Tool-side half of a manual gripper changer on a robot arm. Laboratory staff couple and release it many times a week, so the fits must not wear loose. 40 a year.

Datum: parting face z = 0, tool side positive, in mm. The robot's half is 75 across. It has a hardened centring pin of 19.98 and a 6 mm dowel that stands out 6, at radius 27 on the y axis. The dowel takes the torque, up to 54 Nm.

Two flat steel lock sliders, 4.6 thick, grip the pin's groove. Their undersides must run at z = 16.3. Together they sweep a rectangle of 62 x 28.8 with corners rounded to 3, long along x, and their push heads, on necks 14 wide, stand out at both ends. The gripper's neck, 70 across, closes the track from above. It has M5 threads on a 54 circle at 45°.

The dowel load sets the material: 54 / 0.027 = 2,000 N on 6 x 6 mm is 56 MPa of bearing pressure, repeated at every jerk. I choose 7075-T6 and hard-anodise it, because pin, dowel and sliders all rub here.

The ring is turned to 75 mm, flush with the other half, with a bore of 20.02 mm that leaves 0.04 mm on the pin. The dowel hole is 6.02 mm, reamed 7 mm deep. These are sizes after anodising. A hard coat of 0.04 mm grows outward by half its thickness and so takes 0.04 mm off every bore. Pin bore, dowel hole and the inside of the neck's rim are therefore first cut to 20.06, 6.06 and 70.08 mm.

The slider track, 62 x 29.2 mm, is milled from the top down to z = 16.3. It leaves the sliders 0.2 mm on each side, and its ends stop them. The neck seats at z = 21, so the sliders have 0.1 mm of play in height. A slot 14.4 mm wide runs right across for the push heads' necks. A rim 1.5 mm high centres the gripper's neck.

The four M5 screws enter from the parting face. Counterbores 10 mm deep sink their heads well below it and stop 6 mm short of the track.

The part in CadQuery (millimetres):

```python
"""Changer ring."""

from math import radians, tan
import cadquery as cq

CLEARANCE = {2: 2.4, 2.5: 2.9, 3: 3.4, 4: 4.5, 5: 5.5, 6: 6.6, 8: 9, 10: 11}
HEAD = {2: 3.8, 2.5: 4.5, 3: 5.5, 4: 7, 5: 8.5, 6: 10, 8: 13, 10: 16}
LEAD_IN = 0.5
SLIP = 0.04
CHANGER_D = 75
CHANGER_RING = 21
CHANGER_BUTTON = (43, 14)
CHANGER_PIN = 20
LOCK_TRACK = (31, 14.6)
LOCK_SLIDER = 4.6
LOCK_DOWEL = [(0, 27)]
NECK_D = 70

LOCK_Z = CHANGER_RING - LOCK_SLIDER - 0.1


def ring_profile():
    inner, outer, neck = CHANGER_PIN / 2 + 0.01, CHANGER_D / 2, (NECK_D + SLIP) / 2
    top = CHANGER_RING + 1.5
    return [
        (inner, 1), (inner + 1, 0),
        (outer - LEAD_IN, 0), (outer, LEAD_IN),
        (outer, top - LEAD_IN), (outer - LEAD_IN, top),
        (neck + 0.3, top), (neck, top - 0.3),
        (neck, CHANGER_RING), (inner, CHANGER_RING),
    ]


def lock_track():
    long, wide = LOCK_TRACK
    return (
        cq.Workplane("XY", origin=(0, 0, LOCK_Z))
        .rect(2 * long, 2 * wide)
        .extrude(CHANGER_RING + 2 - LOCK_Z)
        .edges("|Z")
        .fillet(2.6)
    )


def reamed(d, depth, at):
    """A blind reamed hole is drilled one millimetre deeper."""
    core = (d - 0.2) / 2
    tip = depth + 1 + core / tan(radians(59))
    return (
        cq.Workplane("XZ", origin=(*at, 0))
        .polyline([(0, -0.01), (d / 2, -0.01), (d / 2, depth), (core, depth), (core, depth + 1), (0, tip)])
        .close()
        .revolve(360, (0, 0), (0, 1))
    )


def make_changer_ring():
    """The tool's half of the changer; the gripper's neck covers the track of its two lock sliders."""
    half = CHANGER_BUTTON[1] / 2 + 0.2
    slot = (
        cq.Workplane("XY", origin=(0, 0, LOCK_Z))
        .rect(2 * CHANGER_D, 2 * half)
        .extrude(CHANGER_RING + 2 - LOCK_Z)
    )
    ring = (
        cq.Workplane("XZ")
        .polyline(ring_profile())
        .close()
        .revolve(360, (0, 0), (0, 1))
        .cut(lock_track())
        .cut(slot)
        .faces("<Z")
        .workplane(origin=(0, 0, 0))
        .polarArray(54 / 2, 45, 360, 4)
        .cboreHole(CLEARANCE[5], HEAD[5] + 1, 10)
    )
    for at in LOCK_DOWEL:
        ring = ring.cut(reamed(6.02, 7, at))
    return ring


result = make_changer_ring()
```
